- Side wall of a palletizer's control cabinet. It closes the cabinet, carries the door and stands on the base.
- Datum: base deck, outside of the front wall; back / up in mm.
- Welded to front, roof and rear along 19/0, 19/857, 302/1140, 445/1140, 445/970, 535/880, 1050/880, 1050/0.
- Deck: M6 threads 15 mm outside the wall's outer face, at 45, 485, 925 and 970 back.
- Door: leaf 730 × 790, centre 420/440, with a 2 mm rim wall and a 10 mm wide sponge seal just inside it. About 10 kg, on hinges welded on at 46 back, 180 and 700 up.
- Earth stud M6 at 160/32; its lug, 12 mm across, bears on bare metal inside.
- People reach through the doorway for service. Visible, indoors, dusty.
- One per station, 120 a year.

Most of the outline belongs to the neighbours, so the design lies in doorway, foot and edges.

I cut the wall from 2 mm DC01, which bends and welds cleanly and takes powder coat. A half-open door pulls on each hinge with about 10 × 9.81 × 0.374 / 0.52 = 71 N, little for a wall that is welded along three sides.

The doorway is 700 × 760 with corners of 10 mm. That lets the leaf lap it by 15 mm all round, enough for the 10 mm seal and the leaf's rim.

At the bottom the sheet turns outward as a 26 mm flange with 7 mm holes, so the cabinet can be screwed down from outside after it has been lowered into place. The earth stud's hole is under the doorway. Round it the inner face is masked from the powder coat, and so is the stud's thread, so that the lug has bare steel under it.

Hands meet the doorway on both faces, and the outer corners too, so those edges are broken by 0.4 mm.

The part in CadQuery (millimetres):

```python
"""Left side. z counts from the floor, so the base deck, the brief's datum, lies at z = 140; x counts from the cabinet's middle."""

from math import radians, sin, sqrt, tan
import cadquery as cq

EDGE_BREAK = 0.4  # on the cut edges of plate and sheet that a hand meets
BASE_H = 140
CAB_W, CAB_L, SHEET, BEND_R = 410, 1050, 2, 2
CAB_FRONT, CAB_TOP, CAB_DECK = 1005, 1280, 1020  # heights above the floor
SLOPE_Y = CAB_TOP - CAB_FRONT
STEP_Y, STEP_BEVEL, CORNER_BEVEL = 445, 90, 18
CAB_X = CAB_W / 2
ROOF_LINE = [(0, CAB_FRONT), (SLOPE_Y, CAB_TOP), (STEP_Y, CAB_TOP), (STEP_Y, CAB_DECK + STEP_BEVEL), (STEP_Y + STEP_BEVEL, CAB_DECK), (CAB_L, CAB_DECK)]
SIDE_Y = CORNER_BEVEL + SHEET * sin(radians(45))  # where the sides meet the front's bevels
MITRE = tan(radians(22.5))
FOOT_FLANGE = 26
CAB_SCREWS = [(-(CAB_X + 15), y) for y in (45, 485, 925, 970)]
SIDE_EARTH = (160, 172)
DOOR_Y = (70, 770)
DOOR_Z = (200, 960)


def edge_at(*point):
    return cq.selectors.NearestToPointSelector(point)


def cabinet_side():
    outer, inner, foot = -CAB_X, SHEET - CAB_X, -(CAB_X + FOOT_FLANGE)
    section = [(outer, CAB_TOP), (outer, BASE_H + SHEET), (foot, BASE_H + SHEET), (foot, BASE_H), (inner, BASE_H), (inner, CAB_TOP)]
    shape = [(SIDE_Y, BASE_H), (SIDE_Y, CAB_FRONT - SIDE_Y * MITRE), (SLOPE_Y + SIDE_Y * sqrt(2), CAB_TOP), *ROOF_LINE[2:], (CAB_L, BASE_H)]
    sheet = (
        cq.Workplane("XZ")
        .polyline(section)
        .close()
        .extrude(-CAB_L)
        .edges(edge_at(outer, CAB_L / 2, BASE_H + SHEET))
        .fillet(BEND_R)
        .edges(edge_at(inner, CAB_L / 2, BASE_H))
        .fillet(BEND_R + SHEET)
    )
    profile = (
        cq.Workplane("YZ")
        .polyline(shape)
        .close()
        .extrude(CAB_W, both=True)
        .edges(edge_at(0, *ROOF_LINE[2]))
        .fillet(BEND_R + SHEET)
        .edges(edge_at(0, *ROOF_LINE[3]))
        .fillet(BEND_R)
        .edges(edge_at(0, *ROOF_LINE[4]))
        .fillet(BEND_R)
    )
    screws = cq.Workplane("XY", origin=(0, 0, BASE_H + SHEET)).pushPoints(CAB_SCREWS).circle(7 / 2).extrude(-SHEET)
    return sheet.intersect(profile).cut(screws)


def left_side_blank():
    inside = cq.Workplane("YZ", origin=(SHEET - CAB_X, 0, 0))
    # door opening
    door = (
        inside.moveTo(sum(DOOR_Y) / 2, sum(DOOR_Z) / 2)
        .rect(DOOR_Y[1] - DOOR_Y[0], DOOR_Z[1] - DOOR_Z[0])
        .extrude(-SHEET)
        .edges("|X")
        .fillet(10)
    )
    earth = inside.moveTo(*SIDE_EARTH).circle(6 / 2).extrude(-SHEET)
    return cabinet_side().cut(door).cut(earth)


def is_broken(edge):
    """The edges that are the cabinet's corners and the foot's rim, and those on both faces of the door's opening."""
    c = edge.Center()
    corner_or_door = abs(c.x + CAB_X) < 0.01 and c.z > DOOR_Z[0] - 1
    door_inside = (
        abs(c.x + CAB_X - SHEET) < 0.01
        and DOOR_Y[0] - 1 < c.y < DOOR_Y[1] + 1
        and DOOR_Z[0] - 1 < c.z < DOOR_Z[1] + 1
    )
    rim = abs(c.x + CAB_X + FOOT_FLANGE) < 0.01 and abs(c.z - BASE_H - SHEET) < 0.01
    return corner_or_door or door_inside or rim


def make_left_side():
    return left_side_blank().edges().filter(is_broken).chamfer(EDGE_BREAK)


result = make_left_side()
```
